This part is the removable cathode of a cold cathode vacuum gauge: it surrounds the discharge, lets gas in from the chamber and collects ions. Its front face, the datum, rests on a circlip whose 22 x 1.1 mm groove lies just ahead. The steel bore round it is 21 mm for the first 15.5 mm, then 20 mm. A wave washer, 17.2 mm inside and 19.8 mm outside, presses on its rear end with 10 N when that end is 20.5 mm from the datum. A 1.5 mm anode at 2.4 kV lies on the axis, its tip 2.5 mm behind the datum, and the wall round it should be 5 to 15 mm away. Customers take the part out to scrape and rinse it, and must notice if they put it back reversed. 3,000 are needed a year.

It has to survive plasma, scraping and solvents without outgassing, so I turn it from 304L bar, drill the floor and electropolish it. The inside is 18 mm, which gives a gap of 8.25 mm to the anode.

The outside has two diameters. A 20.9 mm land, 14.5 mm long, guides it in the 21 mm bore; the rest is 19.8 mm and enters the 20 mm bore. Reversed, the land stops on the bore's step and the tail stands over the circlip groove, so the circlip won't go in. The walls are 1.45 mm at the land and 0.9 mm at the tail, whose end still gives the washer a seat.

The floor is 2 mm thick. Gas enters through a 5.5 mm eye, whose rim stays 2 mm from the anode's tip, and six 4.5 mm holes on a 13 mm circle, 119 mm² in all. Outer edges and the holes' front mouths have 0.2 mm chamfers.

The part in OpenSCAD (millimetres):

```openscad
// Cathode cup.

$fn = 96;

BORE_D = 21;
CELL_D = 18;
STEP_D = 20;
CUP_D = BORE_D - 0.1;
CUP_L = 20.5;
CUP_FLOOR = 2;
CUP_LAND = 14.5;
CUP_END_D = STEP_D - 0.2;
INLET_D = 4.5;
INLET_CIRCLE = 13;
INLETS = 6;
EYE_D = 5.5;
INLET_EDGE = 0.2;

eps = 0.01;

// Cylinder on the base plane, chamfered at both ends
module chamfered_cylinder(outside, length, edge) {
    r = outside / 2;
    rotate_extrude()
        polygon([
            [0, 0], [r - edge, 0], [r, edge],
            [r, length - edge], [r - edge, length], [0, length]
        ]);
}

// Hole up through the floor, countersunk at 90 degrees from below
module inlet(d) {
    r = d / 2;
    rotate_extrude()
        polygon([
            [0, -eps], [r + INLET_EDGE + eps, -eps], [r, INLET_EDGE],
            [r, CUP_FLOOR + eps], [0, CUP_FLOOR + eps]
        ]);
}

difference() {
    union() {
        chamfered_cylinder(CUP_D, CUP_LAND, INLET_EDGE);
        chamfered_cylinder(CUP_END_D, CUP_L, INLET_EDGE);
    }
    translate([0, 0, CUP_FLOOR])
        cylinder(d = CELL_D, h = CUP_L);
    inlet(EYE_D);
    for (i = [0 : INLETS - 1])
        rotate([0, 0, i * 360 / INLETS])
            translate([INLET_CIRCLE / 2, 0, 0])
                inlet(INLET_D);
}
```
